This is the upright of a small drill press. It joins the foot to the drilling head, and the work table slides and turns on it.

Take the shoulder at the bottom of the foot flange's socket as datum. That socket is 48 H7 and 45 mm deep, and the upright must stay in it for good without screws. The head has a 48 H8 socket from 365 mm up to a shoulder at 469 mm, which rests on the upright's end. The table's collar, also 48 H8, runs on the length between and is clamped anywhere.

Drilling pushes head and table apart with 700 N, 126.5 mm from the upright's axis. The machine is carried by one person, so mass matters. It stands indoors and is oiled by hand. We need 5,000 a year.

700 N at 126.5 mm bends the upright with 89 N m. A solid bar would take that easily but weigh 6.7 kg. A tube 44.7 mm inside, with 1.6 mm of wall, weighs 0.9 kg and sees 33 N/mm² in bending, far below the yield of S235, so plain mild steel will do.

I saw it from cold-drawn precision tube, 469 mm long, and grind the outside. The grinding makes two diameters. The lowest 44 mm or so are 48.05 mm, for a press fit of 0.05 mm in the flange. Everything above is 47.95 mm, so that head and table collar slide on with 0.05 mm of play. A short taper joins the two at the socket's mouth, and small chamfers at both ends lead the tube into its sockets. The bore stays as drawn, because nothing touches it.

The part in OpenSCAD (millimetres):

```openscad
// Column. z = 0 is the underside of the foot flange, 23 mm above the shoulder in its socket.
// BASE_Z and COLUMN_TOP_Z are heights above the bench; the shoulder lies at 12.

$fn = 192;

PLAY = 0.05;  // running fits, off the shaft
BASE_Z = 35;
FLANGE_HUB_H = 22;
COLUMN_FOOT_H = 23;
// ground from cold-drawn, straightened precision tube 48.3 +0.3/0
COLUMN_D = 48;
COLUMN_BORE = 44.7;
COLUMN_TOP_Z = 481;
COLUMN_GRIP = 0.05;  // s6 in the flange's H7

// The ground outside of the tube, from its foot in the flange upward.
function column_skin() =
    let (
        top = COLUMN_TOP_Z - BASE_Z,
        ground = (COLUMN_D - PLAY) / 2,
        seat = (COLUMN_D + COLUMN_GRIP) / 2
    )
    [
        [seat - 0.3, -COLUMN_FOOT_H],
        [seat, 1 - COLUMN_FOOT_H],
        [seat, FLANGE_HUB_H - 1],
        [ground, FLANGE_HUB_H],
        [ground, top - 1],
        [ground - 0.3, top]
    ];

module column() {
    rotate_extrude()
        polygon(concat(
            [[COLUMN_BORE / 2, -COLUMN_FOOT_H]],
            column_skin(),
            [[COLUMN_BORE / 2, COLUMN_TOP_Z - BASE_Z]]
        ));
}

column();
```
